A free piston in a 15 mm bore pulls a carriage by magnets, and this part cushions the piston if it overruns. It sits on the piston's end face around a nose 6 mm across and 2.5 mm long, whose last 1 mm is a barb of 7 mm. With the carriage on its normal stop, the cylinder's end plate is 6 mm from that face. At full thrust, 124 N, the piston creeps 2 mm closer and must still not touch; at 3 mm the magnets slip, and by then it must touch. An air port 5 mm wide opens in the middle of one end plate and has to restart the piston from rest against it. The part should be replaceable by hand. 6,000 are needed each year.

The two limits settle the thickness: less than 6 - 2 = 4 mm, more than 6 - 3 = 3 mm. I take 3.5 mm. The material is urethane, injection moulded, because it cushions and also stretches over the barb.

A 6 mm bore fits the nose. Behind the barb is a lip 1.4 mm thick in the 1.5 mm available, so the damper snaps on and pulls off without tools. In front of the lip a 7.5 mm recess clears the barb, and the urethane stands 1 mm beyond the metal, so it lands first.

At 12 mm outside it stays clear of the bore. Pressed flat on the plate it would close off the central port, so a slot 1.5 mm wide and 0.7 mm deep crosses its face and lets air out over the piston.

CAD program (build123d, mm):

```python
"""Damper."""

from build123d import *

LEAD_IN = 0.5
SMALL_CHAMFER = 0.3
NOSE_D = 6
NOSE_L = 2.5
BARB_D = 7  # the damper snaps over it
BARB_L = 1
DAMPER_D = 12
DAMPER_T = NOSE_L + 1
DAMPER_LIP = NOSE_L - BARB_L - 0.1
DAMPER_RECESS_D = BARB_D + 0.5
DAMPER_VENT = (1.5, 0.7)  # width and depth of the slot that keeps the port open
UP = (Align.CENTER, Align.CENTER, Align.MIN)
DOWN = (Align.CENTER, Align.CENTER, Align.MAX)


def face(origin, outward):
    return Plane(origin=origin, z_dir=outward).location


def counterbore(d, depth, lead_in=0):
    Cylinder(d / 2, depth, align=DOWN, mode=Mode.SUBTRACT)
    if lead_in:
        Cone(d / 2, d / 2 + lead_in, lead_in, align=DOWN, mode=Mode.SUBTRACT)


with BuildPart() as damper:
    Cylinder(DAMPER_D / 2, DAMPER_T, align=UP)
    chamfer(damper.faces().sort_by(Axis.Z)[-1].edges(), LEAD_IN)
    with Locations(face((0, 0, 0), (0, 0, -1))):
        counterbore(NOSE_D, DAMPER_T, SMALL_CHAMFER)
    with Locations((0, 0, DAMPER_T)):
        counterbore(DAMPER_RECESS_D, DAMPER_T - DAMPER_LIP)
        Box(DAMPER_D, *DAMPER_VENT, align=DOWN, mode=Mode.SUBTRACT)

result = damper.part
```
